Hold down a 10 kg battery in a field vehicle that gets shaken, tilted and trailered. Allow 200 N upward.

The battery is 360 mm long, 150 wide and 160 high. Datum: its middle, on the upper face of the tray. Foam pads, squeezed to 4.2 mm, lie below and above it; the upper ones are 50 mm long, centred 150 mm to each side of the middle, and are glued to your part. The tray's lips hold the battery sideways, but nothing yet holds it lengthwise.

M6 bolts come through at 200 mm to each end, in pairs 40 mm apart across. The tray is 440 mm long. At one end a socket stands out from the battery, starting 42 mm to one side of the middle line; its plug must stay reachable. The room is dry. We build 40 a year.

One strap over the battery's length can do both missing jobs: press it down and stop it sliding endways. It is a hat shape in 1.9 mm DC01, with four folds and no welds.

Inside it is 361 mm long, so each leg stands 0.5 mm from the battery. Its height is 4.2 + 160 + 4.2 = 168.4 mm, which squeezes the pads just as asked once the feet are bolted down.

The width is 64 mm. That covers bolts 40 mm apart with their washers, and its edge stays 10 mm clear of the socket. The four holes are 7.5 mm, which gives the M6 bolts some play for folding errors. The feet end 5 mm inside the tray.

With 200 N upward, each pad pushes with 100 N about 31 mm from a leg. In a 64 x 1.9 mm strip that bends with about 82 MPa, which this soft steel bears.

CAD program (CadQuery, mm):

```python
"""Battery strap."""

import cadquery as cq

T_BOX = 1.9
BAY_L = 440
BAY_BOLTS = (40, 400)
BATTERY = (150, 360, 160)
PAD_T = 6
PAD_SQUEEZE = 1.8
STRAP_W = 64
STRAP_H = BATTERY[2] + 2 * (PAD_T - PAD_SQUEEZE)

half, low, high = (BATTERY[1] + 1 + T_BOX) / 2, T_BOX / 2, STRAP_H + T_BOX / 2
end = BAY_L / 2 - 5
inner, outer = half - T_BOX / 2, half + T_BOX / 2
top = STRAP_H + T_BOX

corners = [
    (-end, 0),
    (-inner, 0),
    (-inner, STRAP_H),
    (inner, STRAP_H),
    (inner, 0),
    (end, 0),
    (end, T_BOX),
    (outer, T_BOX),
    (outer, top),
    (-outer, top),
    (-outer, T_BOX),
    (-end, T_BOX),
]
strap = cq.Workplane("YZ").polyline(corners).close().extrude(STRAP_W / 2, both=True)

# Inside of the bends, then outside
strap = (
    strap.edges("|X")
    .filter(lambda e: abs(e.Center().y) < outer + 1 and low < e.Center().z < high)
    .fillet(T_BOX)
)
strap = (
    strap.edges("|X")
    .filter(lambda e: abs(e.Center().y) < outer + 1 and not low < e.Center().z < high)
    .fillet(2 * T_BOX)
)

holes = (
    cq.Workplane("XY", origin=(0, 0, -1))
    .rarray(*BAY_BOLTS, 2, 2)
    .circle(3.75)
    .extrude(T_BOX + 2)
)

result = strap.cut(holes)
```
